The back half of a toy robot's head, which turns by hand on a fixed neck and holds the speaker. Datum: the neck's axis; heights are from the floor.

- Front half: meets it in the plane through the axis, with 4.4 mm spigots, 1 mm high and piloted for 2.3 mm tapping screws, at height 305.3 in the middle and at 273.5, 17 mm to each side.
- Neck: 18 mm across between a shoulder at 266.8 and a 22 mm flange at 269.2. Tabs on it, 5 mm thick, reach 13.6 mm to each side at 269.6 to 270.9; the head must stop on them at 20° each way.
- Speaker: 27 mm, rim 2 mm, axis at 287, facing back from 10 mm behind the plane.
- Room: visor discs 22 mm to each side; launcher pack 22 mm behind, up to 275.
- Load: the 8.3 N robot lifted by its head.
- 100,000 a year, indoors.

The half has to clasp the neck, as it can't be slipped over the flange. Its floor, 1.8 mm thick, lies in the neck's groove with a half bore of 18.3 mm. When the robot hangs from its head, this half takes about 4.2 N. With at most 8 mm from flange to wall and 30 mm of floor at work, that is 34 N mm on 16 mm³, 2 MPa.

I mould it in ABS, which takes the speaker's cement, with a 1.8 mm wall. Two ribs on the floor lean by 20°, so that they meet the neck's tabs flat at the end of the turn.

The speaker lies on a 1.1 mm ledge in a ring of 27.2 mm, kept only above and below. Five slots, 1.6 mm wide, let the sound out behind it. The screws go in from the back, in 5 mm wells, so the face stays clean. At 43.2 mm across, the head passes between the visor's discs.

CAD program (build123d, mm):

```python
"""Head rear, lying as in its mould: u (X) points to the robot's left, v (Y) up and w (Z) forward, along the pull.

The neck's axis is the Y axis, with the floor at v = 0 and the seam at w = 0.
"""

import math
from bisect import bisect
from functools import cache
from itertools import accumulate, pairwise
from build123d import *

OUTER, INNER = FRONT, REAR = LEFT, RIGHT = 1, -1
WALL = 1.8
DRAFT, LEAST_DRAFT = 1.0, 0.6
PLAY = 0.3  # on the diameter of a running fit
CLEAR_D = 2.6
WELL_D = 5.0
BOSS_D, WELL_BOSS_D = 4.6, 7.4
SPIGOT, SEAT = 1.0, 2.6  # a boss enters its mate by SPIGOT; the screw's head lies SEAT from the seam


def tan(degrees):
    return math.tan(math.radians(degrees))


def polar(radius, degrees, centre=(0, 0)):
    return centre[0] + radius * math.cos(math.radians(degrees)), centre[1] + radius * math.sin(math.radians(degrees))


def bearing(a, b):
    """The direction from a to b, in degrees."""
    return math.degrees(math.atan2(b[1] - a[1], b[0] - a[0]))


def flipped(points):
    return [(-u, v) for u, v in points]


def symmetric(points):
    """A whole outline from its half at u >= 0."""
    return [*points, *flipped(points)[::-1]]


def pairs(*points):
    return [*points, *flipped(points)]


def rectangle(u0, v0, u1, v1):
    return [(u0, v0), (u1, v0), (u1, v1), (u0, v1)]


def inset(points, by):
    """The outline with every side moved inward."""
    turn = math.copysign(1, sum(a[0] * b[1] - a[1] * b[0] for a, b in pairwise([*points, points[0]])))
    ways = [(Vector(*b) - Vector(*a)).normalized() for a, b in pairwise([points[-1], *points, points[0]])]
    moves = [(a + b) * (turn * by / (1 + a.dot(b))) for a, b in pairwise(ways)]
    return [(u - move.Y, v + move.X) for (u, v), move in zip(points, moves)]


def flat(points):
    return Face(Wire.make_polygon(points))


def stack(points, *levels):
    """An outline carried along the pull through levels (w, inset)."""
    rings = [[(u, v, w) for u, v in inset(points, by)] for w, by in levels]
    sides = [flat([a[k - 1], a[k], b[k], b[k - 1]]) for a, b in pairwise(rings) for k in range(len(points))]
    solid = Solid(Shell([flat(rings[0]), *sides, flat(rings[-1])]))
    return solid.fix()


def block(points, w0, w1, draft=0.0):
    """An outline at w0, drawn out to w1 and widening on the way by its draft."""
    return stack(points, (w0, 0), (w1, -abs(w1 - w0) * tan(draft)))


def post(at, d, w0, w1, draft=LEAST_DRAFT):
    """A round post, d across at w0 and widening toward w1 by its draft."""
    length, base = abs(w1 - w0), Plane((*at, w0), (1, 0, 0), (0, 0, w1 - w0))
    return Solid.make_cone(d / 2, d / 2 + length * tan(draft), length, base) if draft else Solid.make_cylinder(d / 2, length, base)


def slot(a, b, d, w0, w1):
    """A round-ended bar from a to b."""
    way = bearing(a, b)
    ends = [[(*polar(d / 2, way + turn + k, centre), w0) for k in (-90, 0, 90)] for centre, turn in ((b, 0), (a, 180))]
    edges = [Edge.make_three_point_arc(*ends[0]), Edge.make_line(ends[0][2], ends[1][0]), Edge.make_three_point_arc(*ends[1]), Edge.make_line(ends[1][2], ends[0][0])]
    return Solid.extrude(Face(Wire(edges)), (0, 0, w1 - w0))


def turned(profile, at=(0, 0), side=1):
    """A profile of (radius, w) turned about the pull."""
    return Solid.revolve(flat([(at[0] + r, at[1], side * w) for r, w in profile]), 360, Axis((*at, 0), (0, 0, 1)))


def across_u(points, u0, u1):
    """An outline of (w, v), drawn out across the pull."""
    return Solid.extrude(flat([(u0, v, w) for w, v in points]), (u1 - u0, 0, 0))


def across_v(points, v0, v1):
    """An outline of (u, w), drawn out across the pull."""
    return Solid.extrude(flat([(u, v0, w) for u, w in points]), (0, v1 - v0, 0))


def eased(rows, count):
    """Rows at even steps, on curves that pass through the given ones and never overshoot them."""
    steps = [math.hypot(b[0] - a[0], max(abs(q - p) for p, q in zip(a[1:], b[1:]))) for a, b in pairwise(rows)]
    rates = [[(q - p) / step for p, q in zip(a, b)] for (a, b), step in zip(pairwise(rows), steps)]
    slopes = [rates[0], *([2 * p * q / (p + q) if p * q > 0 else 0 for p, q in zip(a, b)] for a, b in pairwise(rates)), rates[-1]]
    run, out = [0, *accumulate(steps)], []
    for i in range(count):
        s = run[-1] * i / (count - 1)
        k = min(bisect(run, s), len(steps)) - 1
        t, h = (s - run[k]) / steps[k], steps[k]
        out.append([(1 + 2 * t) * (1 - t) ** 2 * a + t * (1 - t) ** 2 * h * p + t * t * (3 - 2 * t) * b + t * t * (t - 1) * h * q
                    for a, b, p, q in zip(rows[k], rows[k + 1], slopes[k], slopes[k + 1])])
    return out


def grown(rows, grow, count):
    """Even rows (v, u0, u1, height, fullness) of the surface that lies grow outside the given one."""
    fine = eased(rows, 300)
    along, low, high = [r[0] for r in fine], rows[0][0], rows[-1][0]

    def row_at(v):
        k = min(max(bisect(along, v), 1), len(fine) - 1)
        t = (v - along[k - 1]) / (along[k] - along[k - 1])
        return [a + t * (b - a) for a, b in zip(fine[k - 1], fine[k])]

    out, pick = [], max if grow > 0 else min
    for v, *_, full in eased(rows, count):
        v += grow * (2 * (v - low) / (high - low) - 1)
        near = [(row_at(v + grow * s), grow * c) for c, s in (polar(1, a) for a in range(-90, 91, 3)) if low - 1e-6 <= v + grow * s <= high + 1e-6]
        out.append((v, -pick(by - r[1] for r, by in near), pick(r[2] + by for r, by in near), pick(r[3] + by for r, by in near), full))
    return out


def section(row, look, side, past, tilt):
    """Half the outline at one row, from seam to seam; it leans in for draft and starts a little past the seam."""
    v, u0, u1, high, full = row
    crown = u0 + (u1 - u0) * look[2]

    def point(end, s, t):
        w = t * (high + past) - past
        return Vector(crown + (end - crown) * s - math.copysign(w * tan(DRAFT) * s, end - crown), v + w * tilt, side * w)

    if isinstance(look[0], tuple):
        quarters = [[point(end, s, t) for s, t in ((1, 0), (0.995, p / 2), (0.95, p), (0.5 + q / 2, 0.5 + p / 2), (q, 0.93))] for end, (p, q) in zip((u0, u1), look)]
        spots = [*quarters[0], point(u0, 0, 1.07), *quarters[1][::-1]]
        edges = [Edge.make_bezier(*spots[k:k + 3]) for k in range(0, 10, 2)]
    else:
        quarters = [[point(end, s, t) for s, t in ((1, 0), (1, k + full), (k + full, 1))] for end, k in zip((u0, u1), look)]
        spots = [*quarters[0], *quarters[1][::-1]]
        edges = [Edge.make_bspline(spots, [0] * 4 + [0.5] * 2 + [1] * 4, 3)]
    return Wire([*edges, Edge.make_line(spots[-1], spots[0])])


@cache
def form(shape, side, grow=0.0):
    """One half of a sculpted body, grown or shrunk all round.

    shape: (look, rows). A row is (v, u0, u1, height at +w, height at -w) and may end in extra fullness.
    A look is (quarter at u0, quarter at u1, place of the crown); a quarter is its fullness (0.55 is elliptic) or the two corners of a facet.
    """
    look, rows = shape
    rows = [(*r[:3], r[3 if side > 0 else 4], r[5] if len(r) > 5 and side > 0 else 0) for r in rows]
    rows = grown(rows, grow, 4 * len(rows) + 4)
    low, high = rows[0][0], rows[-1][0]
    return Solid.make_loft([section(r, look, side, 1 - grow / 4, tan(DRAFT) * (low + high - 2 * r[0]) / (high - low)) for r in rows])


def centred(quarter, *rows):
    """A shape that is the same to both sides, from rows (v, half width, height at +w, height at -w)."""
    return (quarter, quarter, 0.5), tuple((v, -half, half, *rest) for v, half, *rest in rows)


def tapered(outlines, side):
    """Regions for raised panels, with draft on their edges."""
    return [block(inset(points, -0.25), -4 * side, 42 * side, -LEAST_DRAFT * 1.2) for points in outlines]


def relief(shape, side, height, regions):
    """The body, raised by height inside the regions."""
    return [solid for region in regions for solid in (form(shape, side, height) & region).solids()]


def beyond_seam(side):
    return block(rectangle(-150, -150, 150, 400), 0, -30 * side)


def less(solid, cutters):
    return solid.cut(*cutters).solids()


def screw_bosses(places, side, head_side):
    return [post(at, WELL_BOSS_D if side == head_side else BOSS_D, -3 * side, 45 * side) for at in places]


def screw_seats(places, side):
    """Well, clearance hole and the socket for the other half's spigot."""
    profile = [(0, -1), (BOSS_D / 2, -1), (BOSS_D / 2, SPIGOT), (CLEAR_D / 2, SPIGOT), (CLEAR_D / 2, SEAT), (WELL_D / 2, SEAT), (WELL_D / 2 + 47 * tan(LEAST_DRAFT), SEAT + 47), (0, SEAT + 47)]
    return [turned(profile, at, side) for at in places]


def rib(u0, v0, u1, v1, w0, w1):
    return block(rectangle(u0, v0, u1, v1), w0, w1, LEAST_DRAFT)


def lathe(profile, axis, side=1):
    """A profile of (radius, place along the axis) turned about an axis that lies in the seam."""
    return Solid.revolve(flat([axis.position + axis.direction * along - Vector(0, 0, side * r) for r, along in profile]), 360, axis)


NECK_D = 18
NECK_FLOOR = (267, 269)
NECK_TURN = 20
NECK_TAB = (2.5, 13.6)  # half thickness and reach of the neck's stops
UP = Axis.Y
HEAD = centred(0.62, (255, 8, 30, 9, -0.12), (260, 14.5, 33, 14, -0.14), (267, 19.3, 33.5, 18, -0.13), (274, 20.8, 31.5, 19.5, -0.04), (284, 21.6, 30, 21, 0.03),
               (294, 21, 29, 19.5, 0.03), (302, 17.5, 25, 15, 0), (308, 12, 17.5, 8.5, 0), (311, 5, 9, 3, 0))
JAW_LINE = [(-30, 267), (0, 265), (12, 263.5), (24, 258), (45, 257)]
VENTS = [(pairs((6, 289))[k], pairs((12.5, 288.3))[k]) for k in (0, 1)] + [(pairs((7.5, 281))[k], pairs((13.5, 280.3))[k]) for k in (0, 1)] + [((-1.6, 284), (1.6, 284))]
HEAD_SCREWS = [(0, 305.3), *pairs((17, 273.5))]
SPEAKER = (0, 287)
SPEAKER_D = 27
SPEAKER_FACE = -10


def head_openings(side):
    return [across_u([*JAW_LINE, (45, 245), (-30, 245)], -30, 30), lathe([(0, 260), (NECK_D / 2 + PLAY / 2, 260), (NECK_D / 2 + PLAY / 2, 270), (0, 270)], UP, side)]


def head_half(side, outside, inside):
    """The floor turns on the neck, and two slanted ribs on it meet the neck's tabs."""
    start = NECK_TAB[0] / math.cos(math.radians(NECK_TURN))
    slant = across_v([(0, side * start), (20, side * (start + 20 * tan(NECK_TURN))), (20, 45 * side), (0, 45 * side)], 260, 280)
    stop = (rib(9.6, NECK_FLOOR[1] - 1, 11.6, NECK_FLOOR[1] + 2.2, side * start, 40 * side) & slant).solid()
    inside = [*inside, *screw_bosses(HEAD_SCREWS, side, REAR), rib(-25, NECK_FLOOR[0] + 0.1, 25, NECK_FLOOR[1] - 0.1, -3 * side, 40 * side), stop, stop.mirror(Plane.YZ)]
    with BuildPart() as head:
        add(form(HEAD, side))
        for feature in outside:
            add(feature)
        add(less(form(HEAD, side, -WALL), inside), mode=Mode.SUBTRACT)
        add([beyond_seam(side), *head_openings(side)], mode=Mode.SUBTRACT)
    return head.part


ring = turned([(SPEAKER_D / 2 - 1.2, -25), (SPEAKER_D / 2 - 1, SPEAKER_FACE), (SPEAKER_D / 2 + 0.1, SPEAKER_FACE), (SPEAKER_D / 2 + 0.2, SPEAKER_FACE + 2.5), (SPEAKER_D / 2 + 1.2, SPEAKER_FACE + 2.5), (SPEAKER_D / 2 + 1.5, -25)], SPEAKER)
outside = [relief(HEAD, REAR, 0.8, tapered([symmetric([(9, 299), (6.5, 315)]), symmetric([(17, 270), (17.5, 277), (7, 278.5), (4, 286), (3, 286.5)])], REAR))]
with BuildPart() as head:
    add(head_half(REAR, outside, less(ring, [rib(-20, 277.8, 20, 292, -26, -5)])))
    add([*screw_seats(HEAD_SCREWS, REAR), *(slot(a, b, 1.6, -13.5, -26) for a, b in VENTS)], mode=Mode.SUBTRACT)

result = head.part
```
